Needed: the impeller of a small axial pump that both cleans and pushes a pool robot. It should move about 110 L/min at 3,250 rpm, away from the motor, and take no more than the motor's rated 0.06 N·m.

All lengths are from the motor's face. The shaft steps from 5 to 3.175 mm at 12 mm. The thin part has a flat, 2.6 mm over it, and from 24.5 to 30.5 mm it is an M3 thread for a lock nut 4 mm high. Seen from the free end, it turns anticlockwise. The motor's cap ends at 10.5 mm.

The round passage is 56 mm across from 14 to 26 mm; beyond that it flattens into an oval outlet, 86 mm wide and 26 mm high.

It runs in pool water with fine sand, which has passed a 0.1 mm mesh. The motor can stall at 0.2 N·m. 100,000 a year.

Flow at a given speed comes from swept area and pitch. With a 54.6 mm tip circle, 0.7 mm clear of the passage, and a 16 mm hub, a pitch of 22.5 mm sweeps 157 L/min at 3,250 rpm. About 70% of that should arrive, the 110 L/min asked for. I estimate 0.055 N·m, close under the limit, so a steeper pitch isn't open to me; a test must confirm it.

Three left-hand blades cover 96° each. That leaves 24° between one and the next, so no blade hides another and a plain two-part mould opens along the axis. Measured along the shaft, they thin from 2.3 mm at the hub to 1.4 mm at the tip. Glass-filled PP keeps them stiff and takes up little water.

The hub runs from the shaft's step at 12 mm to 25 mm, just past the start of the thread, so the nut clamps it on the step. A flat in the bore carries the torque. The hub is hollow to keep its walls even.

The model, in CadQuery:

```python
"""Impeller. Three left-hand blades of 22.5 mm pitch: about 110 L/min at 3250 rpm, within the motor's rated torque."""

import math
import cadquery as cq

IMPELLER_R, HUB_R, HUB_FROM, HUB_TO, BLADES, BLADE_SPAN, BLADE_FROM, BLADE_RISE = 27.3, 8, 12, 25, 3, 96, 16, 6  # from the motor's face
BORE_WAIST = (HUB_FROM + HUB_TO) / 2
HUB_BORE = 3.175
SHAFT_FLAT = 2.6


def turned(profile):
    """A solid revolved about z from its (r, z) corners."""
    return cq.Workplane("XZ").polyline(profile).close().revolve(360, (0, 0), (0, 1))


def blade_z(angle):
    return BLADE_FROM + BLADE_RISE * (1 - angle / BLADE_SPAN)


def flatted(d, flat, z0):
    """The outline, at z0, of a round of diameter d that is flat thick over its flat."""
    y = d / 2 - flat
    x = math.sqrt((d / 2) ** 2 - y**2)
    return cq.Workplane("XY", origin=(0, 0, z0)).moveTo(x, y).threePointArc((0, d / 2), (-x, y)).close()


sections = []
for k in range(9):
    angle, edge = BLADE_SPAN * k / 8, abs(k / 4 - 1) ** 4
    z, tip, root, end = blade_z(angle), IMPELLER_R - 3.5 * edge, 1.15 - 0.5 * edge, 0.7 - 0.2 * edge
    section = cq.Wire.makePolygon(
        [cq.Vector(HUB_R - 1, 0, z - root), cq.Vector(tip, 0, z - end), cq.Vector(tip, 0, z + end), cq.Vector(HUB_R - 1, 0, z + root)],
        close=True,
    )
    sections.append(section.rotate(cq.Vector(0, 0, 0), cq.Vector(0, 0, 1), angle))
blade = cq.Workplane(obj=cq.Solid.makeLoft(sections))

impeller = turned([(0, HUB_FROM), (HUB_R - 0.6, HUB_FROM), (HUB_R - 0.06, BLADE_FROM - 1.5), (HUB_R, blade_z(BLADE_SPAN / 2)), (HUB_R - 0.06, HUB_TO), (0, HUB_TO)])
for i in range(BLADES):
    impeller = impeller.union(blade.rotate((0, 0, 0), (0, 0, 1), 360 / BLADES * i))
impeller = impeller.cut(turned([(3.7, HUB_FROM), (HUB_R - 1.9, HUB_FROM), (HUB_R - 2.1, HUB_TO - 2.2), (3.9, HUB_TO - 2.2)]))

# keyed by the shaft's flat, drafted from its middle
waist = flatted(HUB_BORE + 0.04, SHAFT_FLAT + 0.04, BORE_WAIST - 1).extrude(2)
flare = flatted(HUB_BORE + 0.04, SHAFT_FLAT + 0.04, BORE_WAIST + 1).extrude(HUB_TO - BORE_WAIST - 1, taper=-0.55)
impeller = impeller.cut(waist).cut(flare).cut(flare.mirror("XY", (0, 0, BORE_WAIST)))

result = impeller
```
